The base tub of a pool robot, 20,000 a year, lives in chlorinated water and sun; lifting the full robot puts 100 N upward on each front frame screw. From mid-plane x, front wheel axis y and ground z, it takes screws from side plates at x ±170 (y/z 108/97, 101/33, 290/64, 287/30) and ±164 (−6/99, 37/43), frames at ±145/−25/116, nose at ±100/−39/113, deck at ±120/327/215, motor housing at ±95/66/26 and ±95/108/26, and brush supports below z 89 (y −30, −43) and behind y 324 (z 45.5, 58.5). Drive necks of 27 mm cross at 32/99, a 90 mm brush turns about −24/43, the shell meets it at z 107, rising 0.33 per mm behind y 30, and a 270 × 160 basket rests at z 48, y 226, on 14 mm springs at x ±116, over a 170 × 28 inlet, above which its floor is raised to z 59. The inlet's rubber skirt plugs into 5 mm holes at x ±31 and ±93, y 194 and 258, and has two tongues that reach under the tub's floor at x ±62, y 270. Lifted, the tub must drain.

So many screw points in one part call for a moulding. ASA stands sun and pool water, and the wall is 3 mm. Slides form the side and front bosses.

The frame screws decide the front corners. Each boss stands 21 mm out from the wall, so 100 N gives 2.1 N·m and about 19 MPa at the root of a plain boss. A gusset and two webs to the bulkhead share that load.

The hood over the brush has a 46 mm radius, 1 mm outside the flap tips. The throat rises from the floor to z = 53, with a shoulder at z = 45 on which a seal can sit. Ribs round the basket guide it with 0.3 mm of play and carry it at z = 48.

Four windows of 32 × 30 mm in the tail let the water out, with holes above them for a flap. Two 6 mm weep holes empty what stands below the throat. Ribs along the upper edge reach 7 mm up inside the shell and back it against the pump's suction.

The part in build123d (millimetres):

```python
"""Chassis. The tub that carries everything: inlet throat, drain windows, hood over the front brush, bosses."""

import math
from functools import cache
from build123d import *

WALL = 3
PLAY = 0.3
DRAFT, SLIGHT = math.tan(math.radians(1)), math.tan(math.radians(0.6))  # draft on walls; on ribs, bosses and bores
SHUT_ANGLE = 4  # lean of the edges at which the halves of a mould shut on each other
SHUT = math.tan(math.radians(SHUT_ANGLE))
INSIDE_R, ROOT_R = WALL / 2, 1  # in the corners between walls, and at the roots of ribs and bosses
SIDES = (1, -1)  # left, right
X, Y, Z = Vector(1, 0, 0), Vector(0, 1, 0), Vector(0, 0, 1)
FRONT_AXIS, REAR_AXIS, BRUSH_AXIS = (0, 75), (370, 39.5), (-24, 43)
DRIVE_AXIS = (32, 99)
TILT = math.degrees(math.atan2(FRONT_AXIS[1] - REAR_AXIS[1], REAR_AXIS[0]))
PLATE_OUT = 173
GUARD_IN = 164
DISH_SCREWS = [(-6, 99), (37, 43)]
PLATE_SCREWS = [(105, 32), (105, -32), (290, 17), (290, -17)]
HOOD_R, FOOT_SCREWS = 46, (6, 19)
SHOULDER_Z, SHOULDER_RISE = 229, 0.105  # the seam under the deck: height at y = 0, and slope
DIAGONAL_Z, DIAGONAL_RISE, DIAGONAL_FROM = 97, 0.33, 30  # the seam between chassis and shell
WIDEST, WIDEST_AT, FLANK_BOW = 180, 170, 1700  # half width, its y, radius in plan
FLANK_LEAN = 0.17
NOSE_BOW, TAIL_BOW = 400, 2700  # radii in plan
TUB_RIBS = (2, 80, 200)
TOE_LONG = 7
FLOOR_Z, TUB_HALF, TUB_WIDEST_AT, TUB_LEAN, TUB_TAIL, TUB_TAIL_LEAN = 18, 150.7, 185, 0.09, 316, 0.18
TRAY_Z, TRAY_HALF, TRAY_FRONT, BULKHEAD_Y = BRUSH_AXIS[1] + HOOD_R, 124, -54, -14
INLET_HALF, INLET_Y, INLET_WIDE, THROAT_Z = 85, 226, 28, 53
SEAL_Z, SEAL_SEAT = 45, 2.5  # the shoulder for the throat's seal, and the wall above it
SKIRT_DEEP = 32
SKIRT_PLUGS = (-93, -31, 31, 93)
DRAIN_Z, DRAIN_HIGH, DRAINS, DRAIN_PLUGS = 95, 30, (-60, -20, 20, 60), (-60, 0, 60)
WEEP_X, WEEP_Y = 62, 270
SPRING_X = 116
SPRING_D = 14
SPRING_WIRE = 1.0
BASKET_HALF = 135
BASKET_DEEP = 160
BASKET_Z = 51
POD_HOLE = 28


def place(axis, u, v, h):
    """A point from the two coordinates across an axis and the one along it."""
    return Vector({"x": (h, u, v), "y": (u, h, v), "z": (u, v, h)}[axis])


def outline(corners, axis="z", h=0, inset=0):
    """A closed wire through corners (u, v) or (u, v, radius), moved inward by inset."""
    spots = [Vector(c[0], c[1]) for c in corners]
    hand = math.copysign(1, sum(a.cross(b).Z for a, b in zip(spots, spots[1:] + spots[:1])))
    runs = []
    for k, spot in enumerate(spots):
        come, go = (spot - spots[k - 1]).normalized(), (spots[(k + 1) % len(spots)] - spot).normalized()
        turn = math.atan2(come.cross(go).Z, come.dot(go))
        tip = spot + Z.cross(come + go) * (hand * inset / (1 + come.dot(go)))
        if len(corners[k]) > 2 and corners[k][2]:
            radius = max(corners[k][2] - inset * hand * math.copysign(1, turn), 0.4)
            reach, sag = radius * math.tan(abs(turn) / 2), radius * (1 / math.cos(turn / 2) - 1)
            run = [tip - come * reach, tip + (go - come).normalized() * sag, tip + go * reach]
        else:
            run = [tip]
        runs.append([place(axis, p.X, p.Y, h) for p in run])
    return chain(runs)


def chain(runs):
    """A closed wire of lines from run to run; a run is one point, or three on an arc."""
    edges = []
    for run, after in zip(runs, runs[1:] + runs[:1]):
        if len(run) == 3:
            edges.append(Edge.make_three_point_arc(*run))
        if (after[0] - run[-1]).length > 1e-6:
            edges.append(Edge.make_line(run[-1], after[0]))
    return Wire(edges)


def prism(corners, axis, start, end, inset=0, draft=0):
    """An outline drawn out along an axis; with draft it narrows from start to end."""
    first = outline(corners, axis, start, inset)
    if not draft:
        return Solid.extrude(Face(first), place(axis, 0, 0, end - start))
    return Solid.make_loft([first, outline(corners, axis, end, inset + draft * abs(end - start))], ruled=True)


def rect(u0, u1, v0, v1, radius=0):
    return [(u0, v0, radius), (u1, v0, radius), (u1, v1, radius), (u0, v1, radius)]


def block(x0, x1, y0, y1, z0, z1):
    return prism(rect(x0, x1, y0, y1), "z", z0, z1)


def polar(radius, degrees, centre=(0, 0)):
    return centre[0] + radius * math.cos(math.radians(degrees)), centre[1] + radius * math.sin(math.radians(degrees))


def rib(p, q, axis, root, edge, thick=2.4):
    """A straight rib between two points across an axis; it thins from its root to its edge."""
    across = math.degrees(math.atan2(q[1] - p[1], q[0] - p[0])) + 90
    return prism([polar(s * thick / 2, across, end) for end, s in ((p, -1), (q, -1), (q, 1), (p, 1))], axis, root, edge, 0, SLIGHT)


def pointing(at, way):
    return Location(Plane(origin=Vector(at), z_dir=Vector(way)))


def turned(profile, at=(0, 0, 0), way=Z):
    """A solid of revolution from corners (radius, height), standing at a point along a way."""
    return pointing(at, way) * Solid.revolve(Face(outline(profile, "y")), 360, Axis.Z)


def peg(at, way, length, d, draft=0):
    """A round peg or hole from a point along a way; it narrows by draft, and widens if that is negative."""
    return turned([(0, 0), (d / 2, 0), (d / 2 - draft * length, length), (0, length)], at, way)


def flip(shape, side=-1):
    """The shape for one side of the robot, from that of the left."""
    return shape if side > 0 else shape.mirror(Plane.YZ)


def both(*shapes):
    return [flip(shape, side) for shape in shapes for side in SIDES]


def mirrored(half):
    """A whole outline from the corners of its left half."""
    return half + [(-c[0], *c[1:]) for c in half[::-1]]


def ring_of(count, radius, start=0, centre=(0, 0)):
    return [polar(radius, start + 360 * k / count, centre) for k in range(count)]


def boss(at, way, length, d):
    """A screw boss from its free face toward its root."""
    return peg(at, way, length, 2 * d + 0.4, -SLIGHT)


def pilot(at, way, depth, d):
    """The hole for a thread-forming screw, with a lead-in."""
    r = 0.41 * d
    return turned([(0, 0), (r + 0.5, 0), (r, 0.5), (r - SLIGHT * depth, depth), (0, depth)], at, way)


def clearance(seat, way, d, depth=WALL):
    """The through hole under a screw head that faces a way."""
    return peg(Vector(seat) + Vector(way), -Vector(way), depth + 1.5, d + 0.5)


def cup(seat, way, length, d, floor=WALL):
    """The outside of a well in which a screw head sits."""
    return peg(Vector(seat) - Vector(way) * floor, way, length + floor, 1.9 * d + 6.5, -DRAFT)


def well(seat, way, length, d):
    return peg(seat, way, length, 1.9 * d + 2, -DRAFT)


def on_track(along, across):
    """The y and z of a point given along and across the line between the wheels."""
    return polar(across, 90 - TILT, polar(along, -TILT, FRONT_AXIS))


def over_diagonal(lift=0):
    level = diagonal(DIAGONAL_FROM) + lift
    return prism([(-300, level), (DIAGONAL_FROM, level), (600, diagonal(600) + lift), (600, 700), (-300, 700)], "x", -400, 400)


def shoulder(y):
    return SHOULDER_Z + SHOULDER_RISE * y


def diagonal(y):
    return DIAGONAL_Z + DIAGONAL_RISE * y


def half_width(y, z, lean=FLANK_LEAN):
    return WIDEST - (y - WIDEST_AT) ** 2 / (2 * FLANK_BOW) + lean * (z - shoulder(y))


STATIONS = (-90, 150, 390)


def creases(solid, keep):
    """The sharp edges of a solid whose middles pass a test."""
    found = []
    for edge in solid.edges():
        spot = edge.position_at(0.5)
        if keep(spot):
            normals = [f.normal_at(spot) for f in solid.faces() if any(edge.is_same(e) for e in f.edges())]
            if normals[0].dot(normals[-1]) < 0.97:
                found.append(edge)
    return found


def inside_corners(part, keep):
    """The sharp inside edges of a part whose middles pass a test."""
    beside, found = {}, []
    for face in part.faces():
        for edge in face.edges():
            beside.setdefault(edge, []).append(face)
    for edge, faces in beside.items():
        spot = edge.position_at(0.5)
        if keep(spot) and faces[0].normal_at(spot).cross(faces[-1].normal_at(spot)).dot(edge.tangent_at(0.5)) < -0.2:
            found.append(edge)
    return found


def level(value, *heights):
    """Whether a coordinate lies at one of some heights."""
    return any(abs(value - height) < 0.01 for height in heights)


def bowed(front, half, rear, start, end, bow, draft=0):
    """A slab from one height to another whose front edge is bowed in plan."""
    def wire(z, out):
        x = half - out
        edge = [Vector(s * x, front + out + (s * x) ** 2 / (2 * bow), z) for s in (-1, 0, 1)]
        return chain([edge, [Vector(x, rear - out, z)], [Vector(-x, rear - out, z)]])
    return Solid.make_loft([wire(start, 0), wire(end, draft * abs(end - start))], ruled=True)


def tub_x(y, z):
    return TUB_HALF - (y - TUB_WIDEST_AT) ** 2 / (2 * FLANK_BOW) + TUB_LEAN * (z - FLOOR_Z)


def tub_y(x, z):
    return TUB_TAIL + TUB_TAIL_LEAN * (z - FLOOR_Z) - x * x / (2 * TAIL_BOW)


@cache
def tub(inset):
    """The outer form of the chassis, with the hood over the front brush."""
    levels = (FLOOR_Z + inset, 240 + inset)
    sides = Solid.make_loft([outline(mirrored([(tub_x(y, z) - inset, z) for z in levels]), "y", y) for y in STATIONS])
    length = Solid.make_loft([outline([(tub_y(x, 0) - inset, 0), (tub_y(x, 260) - inset, 260), (-70 - inset, 260), (-70 - inset, 0)], "x",
                                      x) for x in (-200, 0, 200)])
    form = (sides & length).solid()
    form = form.fillet(14 - inset, creases(form, lambda p: p.Y > 300 and 100 < p.Z < 160))
    y, r = BRUSH_AXIS[0], HOOD_R + inset
    arc = [Vector(-200, *polar(r, a, BRUSH_AXIS)) for a in (90, 48, 6)]
    hood = chain([arc, [Vector(-200, y + r + 5, 0)], [Vector(-200, -90, 0)], [Vector(-200, -90, arc[0].Z)]])
    return (form - Solid.extrude(Face(hood), X * 400)).solid()


def paired(x, y, z, way):
    return [(Vector(s * x, y, z), Vector(s * way.X, way.Y, way.Z)) for s in SIDES]


FOOT_FRONT = [(Vector(0, BRUSH_AXIS[0] - d, TRAY_Z + WALL), Z) for d in FOOT_SCREWS]
FOOT_REAR = [(Vector(0, REAR_AXIS[0] - HOOD_R - 4, REAR_AXIS[1] + d), -Y) for d in FOOT_SCREWS]
BOX_FEET = [s for y in (66, 108) for s in paired(95, y, FLOOR_Z + 5, -Z)]
PLATE_FIX = [s for spot in PLATE_SCREWS for s in paired(PLATE_OUT, *on_track(*spot), X)]
DISH_FIX = [s for spot in DISH_SCREWS for s in paired(GUARD_IN + WALL, *spot, X)]
PANEL_FIX = paired(100, -42, 113, -Y)
DECK_FIX = paired(120, 327, 221, Z)
FRAME_FIX = paired(148, -25, 116, X)


def drain_windows():
    """Four windows in the tail, and the holes for their flap's plugs."""
    windows = [prism(rect(x - 16, x + 16, DRAIN_Z, DRAIN_Z + DRAIN_HIGH, 4), "y", 345, 318, 0, DRAFT) for x in DRAINS]
    return windows + [peg((x, 345, DRAIN_Z + DRAIN_HIGH + 10), -Y, 20, 5) for x in DRAIN_PLUGS]


def pod_notch():
    """The drive pod drops into it; its sides lean open."""
    (y, z), r = DRIVE_AXIS, POD_HOLE / 2
    foot, mouth = r * (1 - SHUT), r * (1 + 2 * SHUT)
    return prism([(y - foot, z - r, r - 0.4), (y + foot, z - r, r - 0.4), (y + mouth, z + 2 * r), (y - mouth, z + 2 * r)], "x", 140, 165)


def pedestal(at, under, inset):
    """An eight-sided post that ends some way under a screw's seat and widens downward."""
    return prism(ring_of(8, 7.8, 22.5, (at.X, at.Y)), "z", at.Z - under, FLOOR_Z, inset, -DRAFT)


def spring_post():
    """The spring's end coil is pushed over three ribs."""
    r = SPRING_D / 2 - SPRING_WIRE
    fin = prism([(r - 1.5, 0), (r + 0.05, 0), (r + 0.05, 4), (r - 0.9, 7), (r - 1.5, 7)], "y", -0.6, 0.6)
    return peg((0, 0, 0), Z, 11, 2 * r - 1.2, SLIGHT) + [Rot(0, 0, 120 * k) * fin for k in range(3)]


def inlet_plan(y=0):
    return rect(-INLET_HALF, INLET_HALF, y - INLET_WIDE / 2, y + INLET_WIDE / 2, 5)


floor, front = FLOOR_Z + WALL, BULKHEAD_Y - WALL
slot, reach = inlet_plan(INLET_Y), FRAME_FIX[0][0].X - WALL - 0.5
with BuildPart() as chassis:
    add(tub(0) - tub(WALL) - over_diagonal())
    add(block(-200, 200, -90, front, 0, 200) - bowed(TRAY_FRONT, TRAY_HALF, 0, 0, 100, NOSE_BOW), mode=Mode.SUBTRACT)
    # Bulkhead behind the front panel, with cheeks for the frame's screws
    add(prism(rect(-170, 170, front, BULKHEAD_Y), "z", TRAY_Z + 1, diagonal(DIAGONAL_FROM), 0, DRAFT) & tub(1.5))
    add(block(-TRAY_HALF, TRAY_HALF, BRUSH_AXIS[0], front + 1, TRAY_Z + 1, TRAY_Z + WALL))
    fillet(inside_corners(chassis.part, lambda p: p.Y > front + 1 or level(p.Z, TRAY_Z + WALL)), INSIDE_R)
    add(both(prism([(88, front), (TRAY_HALF - WALL, front), (TRAY_HALF - WALL, -33), (TRAY_HALF - 0.2, -33),
                    (TRAY_HALF - 0.2, front - 0.35), (reach, front - 0.1), (reach, BULKHEAD_Y + 0.2), (88, BULKHEAD_Y + 0.2)],
                   "z", TRAY_Z + 1, 124, 0, SLIGHT)))
    add([boss(at - way * WALL, -way, 22.5, 4.8) for at, way in FRAME_FIX] + [boss(at - way * WALL, -way, 23.5, 4.8) for at, way in PANEL_FIX])
    # The frame's bosses carry the robot when it is lifted: each has a gusset, and two webs to the bulkhead
    _, y, z = FRAME_FIX[0][0]
    gusset = prism([(TRAY_HALF - 1, z - 20), (TRAY_HALF + 17, z - 4), (TRAY_HALF + 17, z), (TRAY_HALF - 1, z)], "y", y - 2, y + 2)
    add(both((gusset & prism(rect(y - 1.3, y + 1.3, z - 22, z - 3), "x", TRAY_HALF - 1, TRAY_HALF + 18, 0, SLIGHT)).solid()))
    add(both(*[rib((y + 1, z + s * 3.6), (front + 1, z + s * 3.6), "x", TRAY_HALF - 1, reach - 0.3) for s in SIDES]))
    add([boss(at - way * WALL, -way, 24, 4.8) - tub(1.5) for at, way in PLATE_FIX + DISH_FIX])
    # Hollow pedestals under the deck's towers
    for at, way in DECK_FIX:
        add([pedestal(at, 22, 0) & tub(1.5), boss(at - Z * 6, -Z, 17, 4.8)])
        add(pedestal(at, 25, 2.5), mode=Mode.SUBTRACT)
    # Throat, rests and guides for the basket
    add([prism(slot, "z", floor - 1, SEAL_Z, -SEAL_SEAT - 1.4, SLIGHT), prism(slot, "z", SEAL_Z, THROAT_Z, -SEAL_SEAT, SLIGHT)])
    for y in (INLET_Y - 55, INLET_Y + 55):
        guide = [(118, floor - 1), (165, floor - 1), (165, 120), (BASKET_HALF + 8, 120), (BASKET_HALF + 0.9, 100),
                 (BASKET_HALF + PLAY, BASKET_Z - WALL), (119, BASKET_Z - WALL)]
        blade = prism(rect(100, 170, y - 1.9, y + 1.9), "z", floor - 1, 125, 0, SLIGHT)
        add(both((prism(guide, "y", y - 2, y + 2) & blade & tub(1.5)).solid()))
    for s, deep in ((-1, 16), (1, 40)):
        edge = INLET_Y + s * (BASKET_DEEP / 2 + PLAY)
        # The inner pair backs the basket's bottom bars against the suction
        for x, top, lead in ((BASKET_HALF - 3.5, 90, 10), (45, BASKET_Z + 10, 4)):
            guide = [(edge - s * 0.3, floor - 1), (edge + s * deep, floor - 1), (edge + s * (deep - 9), top), (edge + s * 4, top),
                     (edge + s * 0.3, top - lead)]
            blade = prism(rect(x - 1.5, x + 1.5, 100, 360), "z", floor - 1, 100, 0, SLIGHT)
            add(both((prism(guide, "x", x - 5, x + 5) & blade & tub(1.5)).solid()))
    add([cup(at, way, 4, 4.8) for at, way in BOX_FEET])
    # All their roots are round; the seats of seal and basket, and the rim, stay square
    square = (SEAL_Z, BASKET_Z - WALL, diagonal(DIAGONAL_FROM))
    fillet(inside_corners(chassis.part, lambda p: p.Y > BULKHEAD_Y + 1 and p.Z < 170 and not level(p.Z, *square)), ROOT_R)
    # Ribs whose toes rise inside the shell, and back its lower edge against the suction
    for y in TUB_RIBS:
        z = diagonal(max(y, DIAGONAL_FROM))
        x, top, foot = half_width(y, z) - WALL - PLAY, z + TOE_LONG, z - 50
        toe = [(x, foot), (x, z), (x - 0.1, top - 3), (x - 1.2, top), (x - 4, top), (x - 4 - DRAFT * (top - foot), foot)]
        add(both((prism(toe, "y", y - 2, y + 2) & rib((130, y), (180, y), "z", foot, top, 3.2) & tub(0.5)).solid()))
    # Spring posts, and a flat pad for the rear brush support
    add([Pos(s * SPRING_X, INLET_Y, floor - 1) * spring_post() for s in SIDES])
    pad = FOOT_REAR[0][0].Y
    add(prism(rect(-10, 10, REAR_AXIS[1] - 1, REAR_AXIS[1] + 27), "y", pad, pad + 4))
    add(prism(rect(-8.5, 8.5, REAR_AXIS[1] - 0.5, REAR_AXIS[1] + 26.5), "y", pad + 4, pad + 14, 0, -DRAFT), mode=Mode.SUBTRACT)
    add(prism(rect(-6, 6, pad - 12, pad), "z", REAR_AXIS[1] - 1, 110), mode=Mode.SUBTRACT)
    holes = [prism(slot, "z", FLOOR_Z - 1, THROAT_Z + 1, -0.4, SLIGHT)]
    holes += [peg((s * SPRING_X, INLET_Y, floor + 7.5), -Z, 12, 6.4, -DRAFT) for s in SIDES]
    holes += [well(at, way, 6, 4.8) for at, way in BOX_FEET]
    holes += [clearance(at, way, 4.8, 4) for at, way in BOX_FEET + FOOT_FRONT + FOOT_REAR]
    holes += [pilot(at - way * WALL, -way, abs(at.X) - WALL - tub_x(at.Y, at.Z) + 0.5, 4.8) for at, way in PLATE_FIX + DISH_FIX]
    holes += [pilot(at - way * WALL, -way, 22, 4.8) for at, way in FRAME_FIX + PANEL_FIX]
    holes += [pilot(at - Z * 6, -Z, 15, 4.8) for at, way in DECK_FIX]
    holes += [peg((x, INLET_Y + s * SKIRT_DEEP, FLOOR_Z - 1), Z, 5, 5) for x in SKIRT_PLUGS for s in SIDES]
    # Weep holes let out the water that stands below the throat; two tongues of the skirt shut them
    holes += [peg((s * WEEP_X, WEEP_Y, FLOOR_Z - 1), Z, 5, 6) for s in SIDES]
    holes += drain_windows()
    holes += both(pod_notch())
    add(holes, mode=Mode.SUBTRACT)

result = chassis.part
```
